The upper body of a toy robot turns endlessly on its base at 19 rpm. This piece is the bearing between them. Heights start at the top of the deck's bearing ring, on the turning axis.

- Deck (ABS): bore 37.5 mm, from −2.4 to 0 mm.
- Below: a disc, 42.4 mm across and 2.5 mm thick, is fixed to this piece at −2.6 mm and drives it with 38 mN·m. It has four dogs, 3 mm wide and 1.4 mm high, between radii of 16.9 and 18.4 mm, and four holes at radius 16 mm, midway between the dogs, for 2.3 × 8 mm screws.
- Above: the hip, in two halves that close round this piece. Its floor reaches up to 2 mm and has a 37.5 mm hole; a shelf lies above at 5.2 mm. Inside radius 23 mm. At front and back a key 1.4 mm thick reaches in to a radius of 20 mm.
- When the toy is lifted by its body, the base pulls with 2.5 N.
- A connector and its wires need a free middle, 24 mm across.
- Dry running, 200,000 a year.

The free middle rules out a central pin, so the bearing is a wide, open ring. Acetal runs dry on ABS, and moulding gives ring, flange and bosses in one piece.

The journal is 37.2 mm across, 0.3 mm smaller than the deck's bore, with a wall of 1.4 mm. Its lower end is chamfered to enter the bore.

A flange 44.8 mm wide and 2.6 mm thick lies in the hip with about 0.28 mm of air below and above. The hip can thus rest on the deck, and the flange takes the base's weight only when the toy is lifted. Two slots, 1.7 mm wide, take the hip's keys. At the journal's root a half-round groove of 0.8 mm radius is sunk into the flange's underside. It avoids a sharp corner, and a fillet there would foul the hip's floor.

Four 4.4 mm bosses inside the ring take the screws. Notches in the lower rim take the dogs, which carry the torque.

CAD program (CadQuery, mm):

```python
"""Spindle. A wide, open journal; its flange lies in the hip.

Z = 0 is the floor that the toy stands on; the top of the deck's bearing ring lies at HIP_Z.
"""

import math
import cadquery as cq

DRAFT = 1  # degrees
RIB_DRAFT = 0.6
HIP_Z = 68.5
PILOT_D = 1.84
BOSS_D = 4.6
HIP_FLOOR_T = 2
HIP_KEY = (1.4, 20)
JOURNAL_R = 18.6
CARRIER_Z = 63.4
CARRIER_T = 2.5
CARRIER_SCREW_R = 16
CARRIER_DOG = (3, 1.4)
SPINDLE_R, SPINDLE_H, SPINDLE_WALL, SPINDLE_RELIEF_R = 22.4, 2.6, 1.4, 0.8  # its flange, the wall of its journal, and the round relief between them


def polar(r, angle, centre=(0, 0)):
    return centre[0] + r * math.cos(math.radians(angle)), centre[1] + r * math.sin(math.radians(angle))


def lean(height, angle=DRAFT):
    return height * math.tan(math.radians(angle))


def post(at, d, z0, z1, draft=RIB_DRAFT):
    """A round post or hole, d across at its tip z1 and wider at its root z0."""
    high = abs(z1 - z0)
    return cq.Solid.makeCone(d / 2 + lean(high, draft), d / 2, high, cq.Vector(*at, z0), cq.Vector(0, 0, z1 - z0))


def hole(at, d, z0, z1):
    """A cored hole, d across at its mouth z0."""
    return post(at, d - 2 * lean(abs(z1 - z0), RIB_DRAFT), z0, z1)


SPINDLE_Y = HIP_FLOOR_T + 0.28  # the underside of its flange, in the hip
CARRIER_SCREWS = [polar(CARRIER_SCREW_R, angle) for angle in range(45, 360, 90)]

bottom, plate = CARRIER_Z + CARRIER_T, HIP_Z + SPINDLE_Y
top, bore = plate + SPINDLE_H, JOURNAL_R - SPINDLE_WALL

spindle = (
    cq.Workplane("XZ")
    .moveTo(bore, bottom)
    .lineTo(JOURNAL_R - 0.35, bottom)
    .lineTo(JOURNAL_R - 0.05, bottom + 0.3)
    .lineTo(JOURNAL_R, plate)
    # rounds the flange's root, clear of the hip's floor
    .threePointArc((JOURNAL_R + SPINDLE_RELIEF_R, plate + SPINDLE_RELIEF_R), (JOURNAL_R + 2 * SPINDLE_RELIEF_R, plate))
    .lineTo(SPINDLE_R, plate)
    .lineTo(SPINDLE_R - 0.05, top)
    .lineTo(bore - 0.1, top)
    .close()
    .revolve(360, (0, 0, 0), (0, 1, 0))
)

for at in CARRIER_SCREWS:
    spindle = spindle.union(cq.Workplane(obj=post(at, BOSS_D - 0.2, top, bottom)))
    spindle = spindle.cut(cq.Workplane(obj=hole(at, PILOT_D, bottom - 0.1, top + 0.1)))

# notches for the four dogs of the disc below (the carrier), which centre it on the spindle and drive the spindle
notch_in, notch_out = bore - 0.8, JOURNAL_R + 0.3
notch = (
    cq.Workplane("XY", origin=(0, 0, bottom - 0.5))
    .center((notch_in + notch_out) / 2, 0)
    .rect(notch_out - notch_in, CARRIER_DOG[0] + 0.2)
    .extrude(CARRIER_DOG[1] + 0.7, taper=DRAFT)
)
for angle in range(0, 360, 90):
    spindle = spindle.cut(notch.rotate((0, 0, 0), (0, 0, 1), angle))

# for the hip's keys
key_in, key_out = HIP_KEY[1] - 0.15, SPINDLE_R + 1.15
keys = (
    cq.Workplane("XY", origin=(0, 0, plate - 0.1))
    .pushPoints([(0, side * (key_in + key_out) / 2) for side in (1, -1)])
    .rect(HIP_KEY[0] + 0.3, key_out - key_in)
    .extrude(SPINDLE_H + 0.2)
)
spindle = spindle.cut(keys)

result = spindle
```
